Each end of a robot's levelling links turns on a spherical roller bearing that is greased once, for life. A cap must close the eye's open side and also keep the bearing's outer ring against its shoulder. The eye is 100 mm across with a bore of 71.98 mm, and the ring's face lies 13 mm below the eye's outer face. A lock nut 52 mm across and 8 mm thick sits on the bearing. The 35 mm pin runs on through it and ends 3 mm proud of the eye's face. Nut and pin stand still while the eye swings. Dust is the main enemy; 1,600 caps are needed a year.

The cap has two jobs, and one plug does both. It is 72.07 mm across, a 0.09 mm press fit in the bore, and 13.5 mm long, so that it stops on the bearing's outer ring while the flange stands 0.5 mm off the eye. A plug of 13 mm would reach the ring just as the flange meets the eye, and that wouldn't surely hold the ring: a bearing of this size may be 0.12 mm narrower than its nominal width, and I allow the bore to be 0.15 mm too deep and the plug 0.1 mm too short. The flange could then stop the cap with a gap of 0.37 mm still open. With 13.5 mm, the plug meets the ring even then, with 0.13 mm left under the flange. The press fit still keeps the dust out.

The plug is bored to 62 mm. That leaves a 5 mm wall, which presses on the ring with a 3 mm land between its two chamfers, and 5 mm of room round the nut. The hollow goes on to 5 mm above the eye's face, 2 mm beyond the end of the pin.

Outside, a flange of 98 mm, 4 mm thick, covers the eye's face. The crown steps in to 80 mm and then to 44 mm. Four blind holes of 7 mm, 3 mm deep, lie on a 68 mm circle.

C45 bar on a lathe gives the concentric fits in short cycles; the holes follow in a jig.

The part in CadQuery (millimetres):

```python
"""Link cap. z points out of the eye, whose outer face is at z = 48."""

import math
import cadquery as cq

PRESS = 0.02
TIGHT = 0.09

BEARING_D = 72
EYE_R = 50
FLANGE_GAP = 0.5  # the plug stops on the bearing's outer ring, and the flange stays this far off the eye

START = 35
LEAD = 1
PLUG_R = (BEARING_D - PRESS + TIGHT) / 2
FLANGE_R = EYE_R - 1
FLANGE_Z0 = 48 + FLANGE_GAP
FLANGE_Z1 = 52 + FLANGE_GAP

cap = (
    cq.Workplane("XZ")
    .polyline([
        # plug
        (PLUG_R - LEAD, START),
        (PLUG_R, START + LEAD),
        (PLUG_R, FLANGE_Z0),
        # flange
        (FLANGE_R - LEAD, FLANGE_Z0),
        (FLANGE_R, FLANGE_Z0 + LEAD),
        (FLANGE_R, FLANGE_Z1 - LEAD),
        (FLANGE_R - LEAD, FLANGE_Z1),
        # outer steps
        (40, FLANGE_Z1),
        (40, 60 - LEAD),
        (40 - LEAD, 60),
        (22, 60),
        (22, 63 - LEAD),
        (22 - LEAD, 63),
        (0, 63),
        # recess
        (0, 53),
        (31, 53),
        (31, START + LEAD),
        (31 + LEAD, START),
    ])
    .close()
    .revolve(360, (0, 0, 0), (0, 1, 0))
)

# four drilled holes, 3 deep from z = 60, with a 140 degree point
HOLE_R = 7 / 2
POINT = HOLE_R * math.tan(math.radians(90 - 140 / 2))
drill = (
    cq.Workplane("XZ")
    .polyline([(0, 61), (0, 57 - POINT), (HOLE_R, 57), (HOLE_R, 61)])
    .close()
    .revolve(360, (0, 0, 0), (0, 1, 0))
)
holes = (
    cq.Workplane("XY")
    .polarArray(68 / 2, 45, 360, 4)
    .eachpoint(lambda loc: drill.val().moved(loc))
)

result = cap.cut(holes)
```
